This side of a tracked mower's body carries a track outside and the deck's lift inside. Positions are (back from nose, up from ground) in mm.
- Track beam outside, 40 to 840 back, top at 129; its gussets reach 282, at 87, 347, 607 and 779.
- Cross tubes butt inside: 40 square at (62,262), 30 square at (940,217).
- Lift pins: 12 mm at (113,276) and (415,256); 8 mm at (284,320).
- Gearmotor: drums of 104 mm at (686,251) and 110 mm at (695,312) pass through. Four M8 at (±67,28) and (±38,−52) from the first, pattern leaned 8° back.
- Hood: radius 750 about (400,−230), ending at 355. M6 at (12,280), (12,377), (65,428), (176,473), (316,503).
- Rear box: 840 to 970 back, 324 to 520 up. 76 mm vent at (888,399), M4 on a 71.5 square; 6.35 mm aerial at (886,480).
- Lashing: 6.6 mm holes at (66,266), where it opens into the front tube, and (814,499).
- Engine air and hands pass through.
- Loads: 145 N m drive torque, 210 N m track roll.
- Outdoors; 300 yearly.

Nearly every neighbour needs a hole or an edge in one flat face, so I laser cut the part from 4 mm S235 and fold its stiffeners from the same sheet.

Large windows let air and hands through, and they would leave the upper edge limp. Behind the hood that edge therefore becomes a channel, 36 mm wide with a 28 mm lip, from 359 to 836 mm back. Under two of the windows a 22 mm sill is folded in at 298 mm height.

The gearmotor's two drums sit in one joined opening with 0.5 mm of room all round, which locates the unit. Its four bolts lie about 68 mm from the output, so peak torque puts 145 / (4 × 0.068) = 530 N on each. On 8 × 4 mm of plate that is 17 MPa.

Pin holes have 0.3 mm of play. The front edge follows the hood's curve, and an ear left standing in the front window carries the 8 mm pin.

The model, in FreeCAD:

```python
"""Right side plate."""

import math
import FreeCAD as App
import Part
from FreeCAD import Vector

PLATE = 4
SHEET = 2
CLEAR = {3: 3.4, 4: 4.5, 5: 5.5, 6: 6.6, 8: 9, 10: 11}  # clearance holes


def polar(centre, radius, degrees):
    return centre[0] + radius * math.cos(math.radians(degrees)), centre[1] + radius * math.sin(math.radians(degrees))


LENGTH = 970
TOP = 520
NOSE_FOOT, SIDE_FOOT, TAIL_FOOT = 240, 118, 194  # lower edges of a side plate
RAIL_W, RAIL_LIP = 36, 28
SILL_Z, SILL_W = 298, 22
SILLS = ((52, 268), (388, 594))
WINDOWS = (((384, 440, 6), (384, 481, 18), (538, 482, 4), (628, 373, 8), (607, 357, 6)),
           ((610, 481, 12), (695, 482, 12), (690, 408, 10), (648, 391, 4)),
           ((729, 397, 6), (772, 483, 10), (810, 484, 12), (809, 392, 14), (766, 362, 4)))
LASHING_HOLES = ((66, 266), (814, 499))
HOOD_R, HOOD_CENTRE, HOOD_END, HOOD_FOOT = 750, (400, -230), 355, 261
HOOD_START = 31  # degrees before the crown at which the rolled part begins
HOOD_BOLTS = [(12, 280), (12, 377)] + [polar(HOOD_CENTRE, HOOD_R - 12, 90 + a) for a in (27, 17.7, 6.5)]
SPROCKET_AT = (686, 251)
MOTOR_R = 55
MOTOR_OFFSET = 62
MOTOR_LEAN = 8
DRUM_R = 52
MOTOR_HOLES = ((-67, 28), (67, 28), (-38, -52), (38, -52))
FRONT_PIVOT, REAR_PIVOT = (113, 276), (415, 256)
PIVOT_D = 12
PIN_D = 8
PIN_PLAY = 0.3
TAIL = (284, 320)
BOX_X = 840
VENT_AT, VENT_HOLES, SOCKET_AT = (888, 399), 71.5, (886, 480)
AERIAL_AT = SOCKET_AT  # on the right side plate, where the track keeps obstacles off it
FAN_BORE = 76.4  # air duct's inner diameter


def outline(*corners):
    """A polygon through (x, y) or (x, y, radius) corners."""
    edges, ends = [], []
    for before, here, after in zip(corners[-1:] + corners[:-1], corners, corners[1:] + corners[:1]):
        at = Vector(*here[:2])
        radius = here[2] if len(here) > 2 else 0
        if not radius:
            ends.append((at, at, at))
            continue
        a, b = (Vector(*before[:2]) - at).normalize(), (Vector(*after[:2]) - at).normalize()
        half = a.getAngle(b) / 2
        ends.append((at + a * (radius / math.tan(half)),
                     at + (a + b).normalize() * (radius * (1 / math.sin(half) - 1)),
                     at + b * (radius / math.tan(half))))
    for (start, middle, end), (following, _, _) in zip(ends, ends[1:] + ends[:1]):
        if (end - start).Length > 1e-6:
            edges.append(Part.Arc(start, middle, end).toShape())
        if (following - end).Length > 1e-6:
            edges.append(Part.LineSegment(end, following).toShape())
    return Part.Face(Part.Wire(edges))


def folded(gauge, *points):
    """The section of a bent sheet: one skin runs through the points, and the metal lies to its left."""
    points = [Vector(*p) for p in points]
    lefts = [Vector(0, 0, 1).cross(b - a).normalize() for a, b in zip(points, points[1:])]
    near, far = [], []
    for at, a, b in zip(points, lefts[:1] + lefts, lefts + lefts[-1:]):
        turn, other = a.cross(b).z, at + (a + b) * (gauge / (1 + a.dot(b)))
        radii = (0, 0) if abs(turn) < 1e-9 else (2 * gauge, gauge) if turn > 0 else (gauge, 2 * gauge)
        near.append((at.x, at.y, radii[0]))
        far.append((other.x, other.y, radii[1]))
    return outline(*near, *far[::-1])


def band(*circles):
    """The taut loop round (x, y, radius) circles, which are given clockwise."""
    ways = [math.degrees(math.atan2(b[1] - a[1], b[0] - a[0]) + math.acos((a[2] - b[2]) / math.dist(a[:2], b[:2]))) for a, b in zip(circles, circles[1:] + circles[:1])]
    edges = []
    for a, b, way, then in zip(circles, circles[1:] + circles[:1], ways, ways[1:] + ways[:1]):
        arc = [Vector(*polar(b, b[2], way - (way - then) % 360 * k / 2)) for k in range(3)]
        edges += [Part.LineSegment(Vector(*polar(a, a[2], way)), arc[0]).toShape(), Part.Arc(*arc).toShape()]
    return Part.Wire(edges)


def hull(*circles):
    return Part.Face(band(*circles))


def slab(face):
    """A face drawn in XY, made as thick as the plate."""
    return face.extrude(Vector(0, 0, PLATE))


def domed(face, *arc):
    """A slab of the face and of the segment between an arc and its chord."""
    start, middle, end = (Vector(*p) for p in arc)
    segment = Part.Face(Part.Wire([Part.Arc(start, middle, end).toShape(), Part.LineSegment(end, start).toShape()]))
    return slab(face).fuse(slab(segment)).removeSplitter()


def hole(at, diameter):
    return Part.makeCylinder(diameter / 2, PLATE, Vector(*at))


HOOD_STOP = math.degrees(math.asin((HOOD_CENTRE[0] - HOOD_END) / HOOD_R))


def hood_side():
    """All that lies behind and under the hood's outer face, down to its foot."""
    start, middle, end = (polar(HOOD_CENTRE, HOOD_R, 90 + a) for a in (HOOD_START, HOOD_START / 2, HOOD_STOP))
    corner = (0, start[1] - start[0] * math.tan(math.radians(HOOD_START)), 2 * SHEET)
    return domed(outline((0, HOOD_FOOT), (end[0], HOOD_FOOT), end, start, corner), start, middle, end)


# The plate is built lying down: its outer face is z = 0, and the flanges turn toward +z.
bend, motor = 2 * PLATE, polar(SPROCKET_AT, MOTOR_OFFSET, 90 - MOTOR_LEAN)
rail = (HOOD_END + PLATE, BOX_X - PLATE)
crown = [polar(HOOD_CENTRE, HOOD_R - 34, 90 + a) for a in (31.2, 22, 13.6)]

a, b = SILLS[0]
front_window = domed(
    outline((29, 309, 2), (47, 307, 12), (a - 4, SILL_Z - bend - 3), (a, SILL_Z - bend - 3), (a, SILL_Z - bend), (b, SILL_Z - bend), (b, SILL_Z - bend - 3),
            (b + 4, SILL_Z - bend - 3), (b + 4, SILL_Z, 2), (289, SILL_Z, 4), (289, 402, 8), (240, 416, 36), crown[2], crown[0]),
    *crown)
for corner, radius in ((crown[2], 9), (crown[0], 8)):
    middle = Vector(corner[0], corner[1], PLATE / 2)
    front_window = front_window.makeFillet(radius, [e for e in front_window.Edges if (e.CenterOfMass - middle).Length < 0.01])
front_window = front_window.cut(hole(TAIL, 24))  # ear for the actuator's tail pin

plate = hood_side().fuse(slab(outline(
    (0, HOOD_FOOT), (0, NOSE_FOOT, 14), (77, NOSE_FOOT, 24), (77, 166, 22), (38, 160, 18), (38, SIDE_FOOT, 4), (790, SIDE_FOOT, 10), (815, TAIL_FOOT, 20),
    (LENGTH, TAIL_FOOT, 10), (LENGTH, TOP), (BOX_X, TOP), (BOX_X, TOP - bend - 3), (rail[1], TOP - bend - 3), (rail[1], TOP - bend),
    (rail[0], TOP - bend), (rail[0], TOP - bend - 3), (HOOD_END, TOP - bend - 3), (HOOD_END, HOOD_FOOT)))).removeSplitter()

a, b = SILLS[1]
openings = [front_window,
            slab(outline((a - 6, 371, 18), (a - 6, SILL_Z - bend - 3, 2), (a, SILL_Z - bend - 3), (a, SILL_Z - bend), (b, SILL_Z - bend), (b, SILL_Z - bend - 3),
                         (b + 6, SILL_Z - bend - 3, 2), (b + 6, 328, 3)))]
openings += [slab(outline(*window)) for window in WINDOWS]
openings.append(slab(hull((*SPROCKET_AT, DRUM_R + 0.5), (*motor, MOTOR_R + 0.5))))  # pilot of the gearmotor
lean = App.Rotation(Vector(0, 0, 1), -MOTOR_LEAN)
openings += [hole(Vector(*SPROCKET_AT) + lean.multVec(Vector(*at)), CLEAR[8]) for at in MOTOR_HOLES]
openings += [hole(at, CLEAR[6]) for at in (*HOOD_BOLTS, *LASHING_HOLES, AERIAL_AT)]
openings += [hole(at, PIVOT_D + PIN_PLAY) for at in (FRONT_PIVOT, REAR_PIVOT)]
openings.append(hole(TAIL, PIN_D + PIN_PLAY))
openings.append(hole(VENT_AT, FAN_BORE))
openings += [hole((VENT_AT[0] + i * VENT_HOLES / 2, VENT_AT[1] + j * VENT_HOLES / 2), CLEAR[4]) for i in (-1, 1) for j in (-1, 1)]
plate = plate.cut(openings)


def flange(section, start, end):
    """A bent section, drawn as (distance from the outer face, height), that runs from start to end along x."""
    face = section.rotated(Vector(0, 0, 0), Vector(0, 1, 0), -90).translated(Vector(start, 0, 0))
    return face.extrude(Vector(end - start, 0, 0))


flanges = [flange(folded(PLATE, (RAIL_W, TOP - RAIL_LIP), (RAIL_W, TOP), (0, TOP), (0, TOP - bend - 1)), *rail)]  # top rail
for start, end in SILLS:
    flanges.append(flange(folded(PLATE, (SILL_W, SILL_Z), (0, SILL_Z), (0, SILL_Z - bend - 1)), start, end))
plate = plate.fuse(flanges).removeSplitter()

# stand it up, with the flanges toward -y
result = plate.rotated(Vector(0, 0, 0), Vector(1, 0, 0), 90)
Part.show(result)
```
